Needed: the clamping screw of a connector for aluminium profiles, 200,000 a year. It lies along a strut's slot, runs through a steel sleeve fixed there and draws a nut in the neighbouring post toward it.

All positions are from the sleeve's inner end, on which the head bears:
- Sleeve: 0 to 31 mm. The bore is 6.4 mm, narrowing to 6.2 mm over the last 8 mm. Its bearing end is countersunk to 6.8 mm and flat from there to 9 mm across.
- Nut: M6 × 1, class 6H, from 34.7 to 42.2 mm, with a short lead-in. At least 5 mm of screw must enter it.
- The post's slot has its floor at 43.25 mm, which the tip must not touch.
- The whole screw slides along the strut's slot, where a circle of 9.92 mm is free.
- Tightening torque is 14 N·m, giving a pull of 12.3 kN. The fitter has hexagon keys up to 6 mm and reaches the head slantwise through the slot's mouth.
- Indoor air, at times damp.

A standard M6 socket head is 10 mm across and won't pass a 9.92 mm circle, so this screw has its own head, 9 mm across and 6 mm high. At this volume, cold heading with its own tools is reasonable. The M6 thread is rolled on afterwards.

The length under the head is 40 mm. That puts 5.3 mm into the nut and stops 3.25 mm short of the slot's floor; 45 mm would hit it.

The pull makes 12,300 / 20.1 = 610 MPa in the thread, with twisting on top. The steel is therefore 23MnB4, tempered to class 10.9, and nickel plated against damp.

A 5 mm key fits the socket, which is 3.5 mm deep and leaves 2.5 mm of head below it. The key must have a ball end, as it comes in slantwise and a plain one enters only in line with the screw. The wall outside its corners is about 1.6 mm. The 0.25 mm fillet under the head lies inside the sleeve's countersink, so the head seats on its flat ring. That ring has 20.4 mm² of contact, at about 600 MPa. The tip is chamfered 0.6 mm to find the nut.

CAD program (CadQuery, mm):

```python
"""Screw: the head bears on z = 0, the sleeve's inner end; the brief's distances run toward -z."""

import math

import cadquery as cq

SCREW_D = 6  # the rolled M6 thread is drawn plain
SCREW_LENGTH = 40
TIP_CHAMFER = 0.6
HEAD_D = 9
HEAD_HEIGHT = 6
HEAD_R = 1
NECK_R = 0.25  # both edges under the head
SOCKET_AF = 5.05  # takes a 5 mm key to ISO 2936
SOCKET_DEPTH = 3.5
SOCKET_SINK_D = 5.9

shank = (
    cq.Workplane("XY")
    .circle(SCREW_D / 2)
    .extrude(-SCREW_LENGTH)
    .faces("<Z")
    .edges()
    .chamfer(TIP_CHAMFER)
)

screw = (
    cq.Workplane("XY")
    .circle(HEAD_D / 2)
    .extrude(HEAD_HEIGHT)
    .faces(">Z")
    .edges()
    .fillet(HEAD_R)
    .union(shank)
    .faces("|Z")
    .faces(">Z[-2]")
    .edges()
    .fillet(NECK_R)
)

socket = (
    cq.Workplane("XY")
    .workplane(offset=HEAD_HEIGHT)
    .polygon(6, SOCKET_AF / math.cos(math.pi / 6))
    .extrude(-SOCKET_DEPTH)
)
sink = cq.Workplane(
    obj=cq.Solid.makeCone(
        0,
        SOCKET_SINK_D / 2,
        SOCKET_SINK_D / 2,
        pnt=cq.Vector(0, 0, HEAD_HEIGHT - SOCKET_SINK_D / 2),
    )
)

result = screw.cut(socket).cut(sink)
```
